This is the backbone of one side of a drone: it hangs under the wing, carries one lift rotor ahead of the wing and one behind it, and runs on to the tail. 200 a year.

Datum: its axis, with y = 0 midway between the rotors. Each rotor lifts 103 N at y -435 and 435. Two posts through it hold it to the wing at y -72 and 82; their shanks, 9.9 mm, leave upward and their 15.9 mm heads enter from below. The front motor pod grips it from y -347 to -295, and the rear one lies round it from 295 to 575. The tail's coupling enters its rear end at y 824, 30 mm deep. The rear motor's plate passes 19.5 mm above the axis.

Leads of 5 mm run inside, past 16 mm wide spacers at the posts. They come in from above through an opening of 18 x 52 mm at y 32, and leave by the front end, by the rear end and through 12 mm grommets on both sides at y 369. Pins of 2 mm, from below at y -323, 323 and 809, fix the fittings' angles.

One straight tube from pod to tail avoids a joint where the bending is greatest. I take drawn 6061-T6, 38 mm across with a 1 mm wall. The rear motor's plate then clears it by 0.5 mm, and at each post about 10 mm stays free beside the spacer for the leads.

The worst place is the front post. There the moment is 103 x (435 - 72) = 37 N m. The holes leave a section modulus of about 600 mm³, so the stress is 62 MPa, well below the metal's yield near 275 MPa.

The tube is sawn to 1,171 mm. At each post the upper wall has a 10 mm hole and the lower one 16 mm, so the head passes into the tube and pulls on what is inside. The connector opening is routed with 5 mm corners. All holes, with the 2.1 mm ones for the pins, are drilled in one jig, because they set the rotors and the tail square to the wing. Paint protects it.

The part in CadQuery (millimetres):

```python
"""Boom tube. One length from the front pod to the tail."""

import cadquery as cq

BOOM_D = 38
BOOM_WALL = 1
ROTOR_Y = 435
TAIL_JOINT = 830
BOOM_SCREWS = {"front": (-72, 23.5, 61.5), "rear": (82, 21, 41.5)}  # y of each post, then two heights in the wing's fittings that the tube does not use
POST_D = 10
POST_HEAD = 16
PLUG_ROOM, PLUG_ROOM_Y = (18, 52, 5), 32  # one half of each pair hangs on its leads, is mated by hand and lies free in this opening
SOCKET_START = 88
CLOCK_PIN, CLOCK_Y, SIDE_HOLE = (2, 6), 112, (12, 66)  # pins set the thrust lines and the tail's lock screws; diameter of the leads' way out of the tube, and how far it lies ahead of the rear rotor's axis
COUPLING_RING = 6
COUPLING_IN = 30


def posts(d, height, ys):
    """Upright cylinders on the tube's centre line, from its axis up or down."""
    return cq.Workplane("XY").pushPoints([(0, y) for y in ys]).circle(d / 2).extrude(height)


BOOM_ENDS = (SOCKET_START - ROTOR_Y, TAIL_JOINT - COUPLING_RING)
CLOCK_HOLES = (CLOCK_Y - ROTOR_Y, ROTOR_Y - CLOCK_Y, BOOM_ENDS[1] - COUPLING_IN / 2)  # in the tube's underside: front pod, rear pod, coupling
CLOCK_HOLE = CLOCK_PIN[0] + 0.1

front, rear = BOOM_ENDS
screw_ys = [y for y, *_ in BOOM_SCREWS.values()]
wide, long, radius = PLUG_ROOM

plug_room = (
    cq.Workplane("XY")
    .center(0, PLUG_ROOM_Y)
    .rect(wide, long)
    .extrude(BOOM_D)
    .edges("|Z")
    .fillet(radius)
)
side_hole = (
    cq.Workplane("YZ")
    .center(ROTOR_Y - SIDE_HOLE[1], 0)
    .circle(SIDE_HOLE[0] / 2)
    .extrude(BOOM_D, both=True)
)

boom = (
    cq.Workplane("XZ", origin=(0, front, 0))
    .circle(BOOM_D / 2)
    .circle(BOOM_D / 2 - BOOM_WALL)
    .extrude(front - rear)
    .cut(posts(POST_D, BOOM_D, screw_ys))
    .cut(posts(POST_HEAD, -BOOM_D, screw_ys))
    .cut(plug_room)
    .cut(side_hole)
    .cut(posts(CLOCK_HOLE, -BOOM_D, CLOCK_HOLES))
)

result = boom
```
